A top-hinged machine cover carries a monitor. Each side needs a stiffener that takes a gas strut and ends the swing. 100 a year, indoors.

Coordinates (y, z) in mm, cover shut: y back from its front face, z up from the roof.

- Skin: 1.5 mm sheet with inner faces at y 1.5 and z -1.5, joined by R98.5, reaching down to z -588, where a 12 mm lip turns in, and back to y 399.
- Hinge axis: (400, 6). Swing: 70°.
- Strut: 350 N, from a fixed pivot at (345, -70) to an M6 shoulder screw at (28, -230).
- Shut stop: touches at (41.5, -335).
- Open stop: meets the underside at z -41.5, 53 mm behind the hinge axis.
- The cover's hinge bar, 25 x 8 mm, ends against the stiffener at y 371.5 to 396.5.
- A fixed bar lies over it at y 403.5 to 428.5, down to z -9.5.

The strut bends the stiffener in its own plane, so a flat plate on edge suits it: 6 mm S235, laser-cut in one piece, with a band 40 mm wide that follows the skin round its bend. The band's rear edge then meets the shut stop at y 41.5.

The strut's 350 N is its force when extended; pushed in, a gas strut of this kind gives about a third more, some 470 N. Shut, it therefore pushes forward with 420 N, 209 mm below the top band. On 6 x 40² / 6 = 1600 mm³ that is 55 MPa, without counting the skin, under a quarter of the steel's 235 MPa yield. The 6 mm thickness also gives the M6 screw a full diameter of thread.

Behind the hinge the plate runs on as a heel to y 465. Its top steps down to z -12, which clears the fixed bar by 2.5 mm. Open, the strut acts 91 mm from the hinge, about 32 N m. Even if the cover's weight took none of it, the 29.5 mm deep heel would see 37 MPa.

The part in OpenSCAD (millimetres):

```openscad
// Monitor cheek.

$fn = 192;

DECK_Z = 890;
ROOF_Z = 1480;
SHEET = 1.5;
HOOD_R = 100;
DOOR_Z = DECK_Z + 2;
HINGE_Y = 400;
DOOR_LIP = 12;
CHEEK_W = 40;
CHEEK_T = 6;
CHEEK_HEEL = 65;
STRUT_TIP = [28, 1250];

foot = DOOR_Z - ROOF_Z + 4;
inner = SHEET + CHEEK_W;
rear = HINGE_Y - 3;
heel = HINGE_Y + CHEEK_HEEL;

function xy(c) = [c[0], c[1]];
function unit(v) = v / norm(v);

// Points of the arc that rounds the square corner p between a and b.
function arc(a, p, b, r) =
    let (ua = unit(a - p), ub = unit(b - p), steps = ceil($fn / 4))
    [for (i = [0 : steps])
        let (t = 90 * i / steps)
        p + r * (ua * (1 - sin(t)) + ub * (1 - cos(t)))];

// An outline through square corners [u, v] or [u, v, radius].
module rounded(corners) {
    n = len(corners);
    polygon([
        for (i = [0 : n - 1])
            let (c = corners[i], p = xy(c))
            each len(c) == 3
                ? arc(xy(corners[(i + n - 1) % n]), p, xy(corners[(i + 1) % n]), c[2])
                : [p]
    ]);
}

module cheek() {
    rotate([90, 0, 90])
        linear_extrude(CHEEK_T)
            difference() {
                rounded([
                    [SHEET, foot],
                    [SHEET, -SHEET, HOOD_R - SHEET],
                    [rear, -SHEET],
                    [rear, -DOOR_LIP, 3],
                    [heel, -DOOR_LIP, 5],
                    [heel, -inner, 5],
                    [inner, -inner, HOOD_R - inner],
                    [inner, foot, 5]
                ]);
                translate([STRUT_TIP[0], STRUT_TIP[1] - ROOF_Z])
                    circle(d = 6);
            }
}

cheek();
```
